Cover for the satellite receiver on a drone's mast. It stands on a plate 55 mm square; take that plate's top and centre as zero, x to the craft's left, nose along −y.

The receiver is 44 mm across and 11 mm high. Its lead leaves on the +x side through a round outlet, 4 mm across, centred 3 mm up and standing 3 mm out. The cover is lowered on after the receiver is in place, and must fit only with that outlet in the right direction. Four 2.2 mm tapping screws come up through the plate at x and y ±22 and reach 4.5 mm in.

Satellite signals must pass through it. From the ground, a pilot should see which way it faces. Sun, dust, dry weather. 150 a year.

Metal would shut out the signals, so this is PA12. At 150 a year it is printed, which also allows the odd shape without a mould.

A round cap, 50 mm outside and 45 mm inside, gives the receiver 0.5 mm all round. It is 18 mm high with a 2 mm top, so there is air over the 11 mm receiver. Its top edge has a 3 mm chamfer.

For the lead, a slot 4.3 mm wide on the +x side is open at the bottom and rounded at the outlet's height. The cap can then drop straight down over the outlet, and won't seat on the receiver in any other direction. The screws key it to the plate. If they stood in a square, a receiver put on a quarter or half turn wrong would still take the cap, turned with it. So the screw at x 22, y 22 moves to y 19, and its block with it; on a turned cap, two of the four screws miss their pilot holes by 3 mm. The plate's designer is asked to move the plate's hole for that screw to y 19 too, before either part is made: while the plate's holes stand in a square, one screw misses whichever way the cap is turned, and the need isn't met.

Four corner blocks, 13 mm high, hold the screws. Their 1.75 mm pilot holes are 8 mm deep, so the screws cut their own thread and don't bottom. A lobe 14 mm wide stands out toward −y and rises 1.5 mm over the top; it shows the pilot the forward side.

The model, in CadQuery:

```python
"""Antenna case. A round cap over the satellite receiver, with four screw blocks and a lobe that points forward."""

import cadquery as cq

CASE, CASE_H, CASE_SCREW = 55, 15, 22
KEY_SCREW_Y = 19  # one screw stands out of the square, so that a turned cap doesn't fit the plate
GNSS_D = 44
GNSS_OUTLET = (4, 3)

CASE_HOLES = [(-CASE_SCREW, -CASE_SCREW), (-CASE_SCREW, CASE_SCREW), (CASE_SCREW, -CASE_SCREW), (CASE_SCREW, KEY_SCREW_Y)]

case = cq.Workplane("XY").circle(GNSS_D / 2 + 3).extrude(CASE_H + 3).faces(">Z").edges().chamfer(3)
screw_blocks = (
    cq.Workplane("XY")
    .pushPoints([(x * 0.96, y * 0.96) for x, y in CASE_HOLES])
    .rect(12.5, 12.5)
    .extrude(CASE_H - 2)
    .edges("|Z")
    .fillet(1.5)
)
lobe = cq.Workplane("XY", origin=(0, -CASE / 2 - 3, 3)).box(
    14, CASE / 2 + 3, CASE_H + 1.5, centered=(True, False, False)
)
case = case.union(screw_blocks).union(lobe)
case = case.cut(cq.Workplane("XY").circle((GNSS_D + 1) / 2).extrude(CASE_H + 1))

way_out = GNSS_OUTLET[0] + 0.3  # it keys the receiver by its lead's outlet
case = case.cut(cq.Workplane("YZ", origin=(0, 0, 3)).circle(way_out / 2).extrude(CASE))
case = case.cut(cq.Workplane("XY").box(CASE, way_out, 3, centered=(False, True, False)))
case = case.cut(cq.Workplane("XY").pushPoints(CASE_HOLES).circle(1.75 / 2).extrude(8))

result = case
```
